- Hollow shaft of a direct-drive gimbal motor; it carries the rotor and lets a cable harness through.
- Datum: upper face of the upper bearing; z up along the axis.
- Two 12 × 24 × 6 ball bearings, from z = −6 to 0 and −19.5 to −13.5.
- Above: the rotor, with a 27.03 mm recess whose seat is at z = 3. Its four M2.5 screws must find the shaft in one position only.
- Below: an M12 × 0.75 nut, 2.5 mm thick, preloads the bearings. Under it comes an encoder magnet with a 10 mm bore, 2.5 mm high, then a fixed circuit board with its upper face at z = −25, which shaft and magnet must clear.
- Between the bearings, a stop ring is held by a 2 × 2 × 6 key.
- The harness with its plugs needs an 8 mm passage.
- Load: 5.7 N·m bending at the upper bearing, 1 N·m torque.
- 600 a year.

The harness takes 8 mm out of a 12 mm shaft, so only a 2 mm wall is left to carry the bending. At the upper bearing 5,700 N·mm on a section modulus of 136 mm³ gives 42 MPa. Stainless 303 bears that easily, cuts well and does not rust.

Both bearing seats and the nut's thread are turned in one chucking, so they run true to each other. A relief 10.8 mm across ends the thread inside the lower bearing, where bending has almost died out.

At the top a 27 mm flange, 2.5 mm thick, locates in the rotor. A 15.2 mm step under it touches only the bearing's inner ring. The four threads lie on a 10.5 mm radius at 45, 135, 235 and 305°, which is uneven, so the rotor fits one way.

The keyway is 1.2 mm deep and leaves 0.8 mm to the bore. Below the thread the shaft drops to 9.96 mm for the magnet.

Both ends of the bore are rounded to 0.3 mm, because a sharp edge at the lower one could chafe the harness as the shaft turns about it.

The part in FreeCAD (millimetres):

```python
"""Motor shaft. Here z = 0 lies 6.5 below the brief's datum, which is at HUB_TOP."""

import math
import FreeCAD as App
import Part
from FreeCAD import Vector

AXIS_BOARD_Z = -18.5
HUB_TOP = 6.5
BEARING_Z = (-13, 0.5)
BEARING_W = 6
SHAFT_D = 12
SHAFT_BORE = 8
NUT_H = 2.5
KEY_L = 6
SHAFT_SCREW_R = 10.5
SHAFT_SCREW_AT = (45, 135, 235, 305)
SHAFT_FLANGE_D = 27
CEILING = 8.5
Z = Vector(0, 0, 1)


def polar(r, angle):
    return r * math.cos(math.radians(angle)), r * math.sin(math.radians(angle))


def threaded(d, at, way, depth):
    """A thread that runs through."""
    return Part.makeCylinder(d / 2, depth, at, way)


def broken(points):
    """A closed outline in which a point's third number is the chamfer at that corner."""
    out = []
    for before, point, after in zip(points[-1:] + points[:-1], points, points[1:] + points[:1]):
        for other in (before, after) if len(point) > 2 else ():
            share = point[2] / math.dist(point[:2], other[:2])
            out.append(tuple(p + (o - p) * share for p, o in zip(point[:2], other[:2])))
        out += [point] * (len(point) == 2)
    return out


def rounded(w, l, r):
    arcs = []
    for sx, sy, start in ((1, 1, 0), (-1, 1, 90), (-1, -1, 180), (1, -1, 270)):
        centre = Vector(sx * (w / 2 - r), sy * (l / 2 - r), 0)
        arcs.append([centre + Vector(*polar(r, start + turn), 0) for turn in (0, 45, 90)])
    edges = []
    for arc, after in zip(arcs, arcs[1:] + arcs[:1]):
        edges.append(Part.Arc(*arc).toShape())
        edges.append(Part.LineSegment(arc[2], after[0]).toShape())
    return Part.Face(Part.Wire(edges))


def pad(w, l, r, low, high):
    face = rounded(w, l, r)
    face.translate(Z * low)
    return face.extrude(Z * (high - low))


def turned(profile):
    """Revolves (radius, z, chamfer) points about z."""
    points = [Vector(r, 0, z) for r, z in broken(profile)]
    face = Part.Face(Part.makePolygon(points + points[:1]))
    return face.revolve(Vector(0, 0, 0), Z, 360)


STOP_LOW = BEARING_Z[0] + BEARING_W
SHAFT_SCREWS = [polar(SHAFT_SCREW_R, angle) for angle in SHAFT_SCREW_AT]
FLANGE_SEAT = CEILING + 1
NUT_Z, SHAFT_END, SHAFT_RELIEF = BEARING_Z[0] - NUT_H, AXIS_BOARD_Z + 0.5, (BEARING_Z[0] + 0.3, BEARING_Z[0] + 1.6)
KEY_SEAT = App.Placement(Vector(1.2 - SHAFT_D / 2, 0, (STOP_LOW + BEARING_Z[1]) / 2), App.Rotation(Vector(0, 1, 0), -90))
MOTOR_SHAFT = [(SHAFT_BORE / 2, SHAFT_END), (4.98, SHAFT_END, 0.2), (4.98, NUT_Z), (SHAFT_D / 2, NUT_Z, 0.4), (SHAFT_D / 2, SHAFT_RELIEF[0]), (5.4, SHAFT_RELIEF[0]), (5.4, SHAFT_RELIEF[1]), (SHAFT_D / 2, SHAFT_RELIEF[1]),
               (SHAFT_D / 2, HUB_TOP), (7.6, HUB_TOP), (7.6, HUB_TOP + 0.5), (SHAFT_FLANGE_D / 2, HUB_TOP + 0.5), (SHAFT_FLANGE_D / 2, FLANGE_SEAT, 0.4), (SHAFT_BORE / 2, FLANGE_SEAT)]


def make_motor_shaft():
    shaft = turned(MOTOR_SHAFT)  # its bore passes the harness with its plugs; M12 x 0.75 for the nut
    ends = [e for e in shaft.Edges if isinstance(e.Curve, Part.Circle) and abs(e.Curve.Radius - SHAFT_BORE / 2) < 1e-4]
    shaft = shaft.makeFillet(0.3, ends)  # the bore's ends, so that they don't chafe the harness
    key = pad(KEY_L + 0.1, 2, 0.99, 0, 2)
    key.Placement = KEY_SEAT
    shaft = shaft.cut(key)
    for x, y in SHAFT_SCREWS:
        shaft = shaft.cut(threaded(2.5, Vector(x, y, FLANGE_SEAT), -Z, FLANGE_SEAT - HUB_TOP - 0.5))
    return shaft


result = make_motor_shaft()
Part.show(result)
```
